Front of a sewer camera's head: it closes the head and holds window and lamps. Three a year.

Datum: the head's front rim, on the lens axis.
- Head: 106 mm outside, bore 84, with eight M3 threads on a 94.5 mm circle.
- Lens: 20 mm across, ending 2 mm behind the rim.
- Window: 28 × 3 mm, on a 23 × 1.5 O-ring, held by a ring with an M30 × 0.5 thread, 38 mm across its head.
- Four lamps on a 61 mm circle: reflectors 17.4 × 10.8 mm, then glasses 20 × 4 with 19.5 × 1.5 O-rings on their edge.
- A 2 mm cover, 83.6 mm across, keeps the glasses in; four M3 screws on a 72 mm circle.
- Lamp board behind: 78 mm across, 14 W, four M3 screws on a 61 mm circle.
- Angles from the pan axis: lamps 45°, head threads 22.5°, others 0°.

Gas inside reaches 0.8 bar. The front gets scraped.

Heat, seals and round seats all point to one solid piece of aluminium. I turn it from 6061-T6 bar on both sides, cut the M30 thread, mill the lamp seats, then anodise and paint. Spigot, back, seats and threads are masked from the paint: at 0.05 mm a side it would add 0.1 mm to a spigot that has 0.05 mm of play.

The main thickness is 15 mm: 10.8 for a reflector and 4.2 for a glass, which lies free by 0.2 mm under the cover. The lamp board screws flat on the back, so its heat goes into the metal and out to the pipe.

An 8 mm spigot, 83.95 mm across, enters the head. Its groove leaves 1.6 mm for a 2 mm O-ring, a 20 % squeeze. Gas pushes with 0.08 × π/4 × 84² = 443 N, or 55 N a screw.

Between window thread and lamp seals 4.3 mm of wall remains. The outer rim stands 3 mm above the face. Between it and a thin ridge round the lamp cover runs a channel that shelters the eight screw heads from scraping.

The model, in CadQuery:

```python
"""Bezel. Z = 0 is the spigot's inner end, 8 mm behind the head's front rim; Z points forward, X along the pan axis."""

import cadquery as cq

PITCH = {2: 0.4, 3: 0.5, 4: 0.7, 5: 0.8, 6: 1.0, 8: 1.25, 10: 1.5, 12: 1.75, 16: 2.0}  # ISO metric coarse
CLEAR = {2: 2.4, 3: 3.4, 4: 4.5, 5: 5.5, 6: 6.6, 8: 9.0}  # ISO 273 medium
SLIP = 0.05
LEAD_IN = 0.5
GROOVE_W, GROOVE_DEPTH = 2.7, 1.6  # for 2 mm O-rings
THREADS = {  # blind threads by the screw that they take: diameter, depth
    "regulator": (6, 9), "clamp": (5, 11), "sprocket": (6, 13), "wheel": (8, 19), "lid": (5, 16), "carrier": (4, 9), "body": (8, 15), "converter plate": (4, 8.5),
    "end": (5, 11), "floor": (5, 8.5), "tray": (4, 10), "roll housing": (4, 10), "link": (6, 10), "pillar": (3, 5.3), "cover": (3, 6),
    "pan mount": (3, 7), "pan gear": (4, 8.5), "flange": (4, 7.5), "bracket": (3, 7), "bezel": (3, 8), "lamp board": (3, 7.5), "lamp cover": (3, 7),
}
HEAD_D = 106
HEAD_BORE = 84
BEZEL_SPIGOT, BEZEL_FACE, BEZEL_RIM, BEZEL_RIM_D, BEZEL_RIDGE, BEZEL_GROOVE = 8, 15, 18, 102, (84, 87), 2.5
BEZEL_CIRCLE = 94.5
BEZEL_SCREWS = 8
LAMP_CIRCLE = 61
LAMPS = 4
LAMP_HOLE_D = 17.5
LAMP_SEAT, LAMP_GLAND = (20.1, 4.2), (22.4, 2.1)  # diameter, depth: the glass lies free, and a 1.5 mm O-ring is squeezed 20 % on its edge
PORT_BORE = 22
PORT_SEAL = (26, 6.8)
PORT_SEAT = (28, 8)
LENS_THREAD = 30
BEZEL_RELIEF = (30.2, 9, 1.2)
LAMP_COVER_CIRCLE = 72


def core_of(d):
    """The tap drill for a thread, in stock steps."""
    return round(d - PITCH[d] + 0.001, 1)


def tapped(places, d, depth):
    """A blind thread at each place, with its tap drill three pitches deeper."""
    return places.cboreHole(core_of(d), d, depth, depth + 3 * PITCH[d])


SPIGOT_D = HEAD_BORE - SLIP
GROOVE_ROOT_D = HEAD_BORE - 2 * GROOVE_DEPTH
LENS_THREAD_END = BEZEL_RELIEF[1] + BEZEL_RELIEF[2]

# The half section, as (diameter, z)
section = [
    (PORT_BORE, 0),
    (SPIGOT_D - 2 * LEAD_IN, 0),
    (SPIGOT_D, LEAD_IN),
    (SPIGOT_D, BEZEL_GROOVE),
    (GROOVE_ROOT_D, BEZEL_GROOVE),
    (GROOVE_ROOT_D, BEZEL_GROOVE + GROOVE_W),
    (SPIGOT_D, BEZEL_GROOVE + GROOVE_W),
    (SPIGOT_D, BEZEL_SPIGOT),
    (HEAD_D - 2 * LEAD_IN, BEZEL_SPIGOT),
    (HEAD_D, BEZEL_SPIGOT + LEAD_IN),
    (HEAD_D, BEZEL_RIM - LEAD_IN),
    (HEAD_D - 2 * LEAD_IN, BEZEL_RIM),
    (BEZEL_RIM_D, BEZEL_RIM),  # the channel for the screw heads
    (BEZEL_RIM_D, BEZEL_FACE),
    (BEZEL_RIDGE[1], BEZEL_FACE),
    (BEZEL_RIDGE[1], BEZEL_RIM),
    (BEZEL_RIDGE[0], BEZEL_RIM),
    (BEZEL_RIDGE[0], BEZEL_FACE),
    (LENS_THREAD, BEZEL_FACE),
    (LENS_THREAD, LENS_THREAD_END),
    (BEZEL_RELIEF[0], LENS_THREAD_END),
    (BEZEL_RELIEF[0], BEZEL_RELIEF[1]),
    (PORT_SEAT[0], BEZEL_RELIEF[1]),
    (PORT_SEAT[0], PORT_SEAT[1]),
    (PORT_SEAL[0], PORT_SEAT[1]),
    (PORT_SEAL[0], PORT_SEAL[1]),
    (PORT_BORE, PORT_SEAL[1]),
]

bezel = (
    cq.Workplane("XZ")
    .polyline([(d / 2, z) for d, z in section])
    .close()
    .revolve(360, (0, 0, 0), (0, 1, 0))
)

face = cq.Workplane("XY", origin=(0, 0, BEZEL_FACE))
back = cq.Workplane("XY").workplane(invert=True)

# Lamp holes, with the seats for the glass and its O-ring
bezel = (
    bezel.copyWorkplane(face)
    .polarArray(LAMP_CIRCLE / 2, 45, 360, LAMPS)
    .cboreHole(LAMP_HOLE_D, *LAMP_SEAT)
)
bezel = (
    bezel.copyWorkplane(face)
    .polarArray(LAMP_CIRCLE / 2, 45, 360, LAMPS)
    .hole(*LAMP_GLAND)
)

# Screw holes
bezel = (
    bezel.copyWorkplane(face)
    .polarArray(BEZEL_CIRCLE / 2, 180 / BEZEL_SCREWS, 360, BEZEL_SCREWS)
    .hole(CLEAR[3])
)
bezel = tapped(
    bezel.copyWorkplane(face).polarArray(LAMP_COVER_CIRCLE / 2, 0, 360, LAMPS),
    *THREADS["lamp cover"],
)
bezel = tapped(
    bezel.copyWorkplane(back).polarArray(LAMP_CIRCLE / 2, 0, 360, LAMPS),
    *THREADS["lamp board"],
)

result = bezel
```
